A drone's propeller has two blades that fold for transport. This part joins them to the motor.

From the motor's top face and axis:
- Four M4 threads on a 16 mm square; a central head 15.96 mm in diameter stands 2 mm up.
- Blade pins: 6 mm, 26 mm each side of the axis. Their heads, 10 mm across and 1.2 mm high, are underneath and must clear the motor.
- Each blade's eye is 24 mm across and 10 mm high, with a 1 mm friction washer above and below and 0.7 mm for a spring washer. Its shank is 22 mm wide.
- A separate 2.5 mm plate closes the top and takes half of each blade's pull.
- Each blade pulls 2,050 N at 3,800 rpm. Drive torque is 5.3 N m.
- Blades fold at least 85° both ways.
- Outdoors; 600 a year.

The eyes, washers and spring add up to 12.7 mm. On a 4 mm floor this makes the hub 16.7 mm high. A full-height block in the middle carries the top plate, and the floor runs out each side under the blades, so every pin is held at both ends.

The block is 26 mm long. Its faces are 13 mm from the axis, which leaves 1 mm round the eyes. The shanks meet its corners only after 98°, past the 85° asked.

Each pin's head sinks into a seat 10.5 mm wide and 1.3 mm deep. The floor's remaining 2.7 mm bears half the pull: 1,025 / (6 × 2.7) = 63 MPa, well within 7075.

A recess 16 mm wide and 2.3 mm deep centres the hub on the motor's head. Four 4.5 mm holes let long screws clamp plate, hub and motor together.

The underside, outline and holes are milled in one setting, so pins and centring recess agree. The blade steps follow.

CAD program (build123d, mm):

```python
"""Blade hub."""

from build123d import *

def corners(x, y):
    return [(x, y), (-x, y), (-x, -y), (x, -y)]


UP = (0, 0, 1)
CLEAR = {2.5: 2.9, 3: 3.4, 4: 4.5, 5: 5.5}  # ISO 273 medium
SHAFT_HEAD_D = 16
SHAFT_HEAD_H = 2
BLADE_X = 26
BLADE_ROOT_T = 10
BLADE_PIN_D = 6
FRICTION_T = 1
WAVE_GAP = 0.7
HUB_W = 26
HUB_T = 4
HUB_BOLT = 8
PIN_HEAD_D = 10
PIN_HEAD_H = 1.2
HUB_H = HUB_T + BLADE_ROOT_T + 2 * FRICTION_T + WAVE_GAP
PIN_SEAT = (PIN_HEAD_D + 0.5, PIN_HEAD_H + 0.1)
HUB_PILOT = (SHAFT_HEAD_D, SHAFT_HEAD_H + 0.3, 0.3)


def seat(at, way):
    """A place whose z points along way."""
    return Plane(origin=at, z_dir=way).location


def rod(at, way, d, length, mode=Mode.ADD):
    with Locations(seat(at, way)):
        Cylinder(d / 2, length, align=(Align.CENTER, Align.CENTER, Align.MIN), mode=mode)


def hole(at, way, d, depth, lead_in=0):
    rod(at, way, d, depth, Mode.SUBTRACT)
    if lead_in:
        with Locations(seat(at, way)):
            Cone(d / 2 + lead_in, d / 2, lead_in, align=(Align.CENTER, Align.CENTER, Align.MIN), mode=Mode.SUBTRACT)


def block(xs, ys, zs, mode=Mode.ADD):
    with Locations(tuple(sum(span) / 2 for span in (xs, ys, zs))):
        Box(*[abs(b - a) for a, b in (xs, ys, zs)], mode=mode)


def round_holes(places, d):
    with Locations(*places):
        Circle(d / 2, mode=Mode.SUBTRACT)


def hub_outline():
    with BuildSketch() as plan:
        SlotCenterToCenter(2 * BLADE_X, HUB_W)
        round_holes(corners(HUB_BOLT, HUB_BOLT), CLEAR[4])
        round_holes([(BLADE_X, 0), (-BLADE_X, 0)], BLADE_PIN_D)
    return plan.sketch


with BuildPart() as hub:
    extrude(hub_outline(), amount=HUB_H)
    for s in (1, -1):
        block((s * HUB_W / 2, s * (BLADE_X + HUB_W)), (-HUB_W, HUB_W), (HUB_T, HUB_H), Mode.SUBTRACT)
        hole((s * BLADE_X, 0, 0), UP, *PIN_SEAT)
    hole((0, 0, 0), UP, *HUB_PILOT)

result = hub.part
```
